If a robot arm runs away, this post under the moving link strikes a fixed body and stops it. It is the part that may be sacrificed.

- Seat: an M16 × 1.5 hole in the underside of an aluminium link, its first 3 mm plain; 14 mm of depth can be used.
- The body it strikes has its upper edge 20 mm below the link and runs on downward. The space is free to 60 mm below the link.
- Over a soft sleeve, which the post must hold, it measures 19 mm across; that sets the stop angle.
- Slow overruns must leave no mark.
- Worst case: 96 J, once. It may bend by up to 6 mm, but must not break or damage its seat, and must unscrew afterwards.
- Dry, dusty indoor use.
- Two per robot, 2,000 a year.

The post should bend at a known force, so its core is the weak link. A solid 14 mm core leaves 2.5 mm for the sleeve. I turn it from 42CrMo4 and temper it to 30 HRC, tough rather than hard, with a yield near 750 MPa.

A 3 mm flange seats on the link, so the lever from the struck edge is 17 mm. The core gives way at 14³/6 × 750 = 343 N m, or 20 kN, and 96 J then bends it by about 5 mm. At the link's face the moment is 20 kN × 20 mm = 400 N m. The 16 mm plain spigot there can take 512, so it outlasts the core; whether the thread beyond, 14.2 mm at its root, does too is to be tested. The aluminium seat is to be inspected after a crash.

A 1.5 mm radius eases the corner under the flange, where bending is greatest. Flats 12 mm across at the tip take a spanner once the sleeve is off. An M8 thread in the tip holds the washer that keeps the sleeve on.

CAD program (OpenSCAD, mm):

```openscad
// Stop post. Solid and tempered; it is screwed home against its flange.
//
// z = 0 is the tip; the link's face lies at z = 40, and the thread points up into it.

$fn = 96;
eps = 0.01;

PITCH = [[3, 0.5], [4, 0.7], [5, 0.8], [8, 1.25], [16, 1.5]];
POST_CORE = 14;
POST_H = 40;
POST_FLANGE_D = 21;
POST_FLANGE = 3;
POST_ROOT_R = 1.5;
POST_THREAD = 16;
POST_STUD = 14;
POST_EDGE = 0.3;  // chamfers
POST_LEAD = 1;    // that of the thread
POST_FLATS = 12;
POST_FLATS_H = 6;
POST_TAP = 12;

module hole(d, depth) {
    translate([0, 0, -eps])
        cylinder(d = d, h = depth + eps);
}

// Blind threads; the tap drill goes three pitches further.
module tapped(m, depth) {
    pitch = lookup(m, PITCH);
    hole(m, depth);
    hole(m - pitch, depth + 3 * pitch);
}

module post_profile() {
    core_r = POST_CORE / 2;
    flange_r = POST_FLANGE_D / 2;
    thread_r = POST_THREAD / 2;
    flange_z = POST_H - POST_FLANGE;
    top = POST_H + POST_STUD;

    polygon(concat(
        [[0, 0], [core_r - POST_EDGE, 0], [core_r, POST_EDGE]],
        // root fillet under the flange
        [for (i = [0:24]) let (a = 180 - i * 90 / 24)
            [core_r + POST_ROOT_R + POST_ROOT_R * cos(a),
             flange_z - POST_ROOT_R + POST_ROOT_R * sin(a)]],
        [[flange_r - POST_EDGE, flange_z],
         [flange_r, flange_z + POST_EDGE],
         [flange_r, POST_H - POST_EDGE],
         [flange_r - POST_EDGE, POST_H],
         [thread_r, POST_H],
         [thread_r, top - POST_LEAD],
         [thread_r - POST_LEAD, top],
         [0, top]]
    ));
}

difference() {
    rotate_extrude() post_profile();

    for (a = [0, 180])
        rotate([0, 0, a])
            translate([POST_FLATS / 2, -POST_CORE / 2, -eps])
                cube([POST_CORE, POST_CORE, POST_FLATS_H + eps]);

    tapped(8, POST_TAP);
}
```
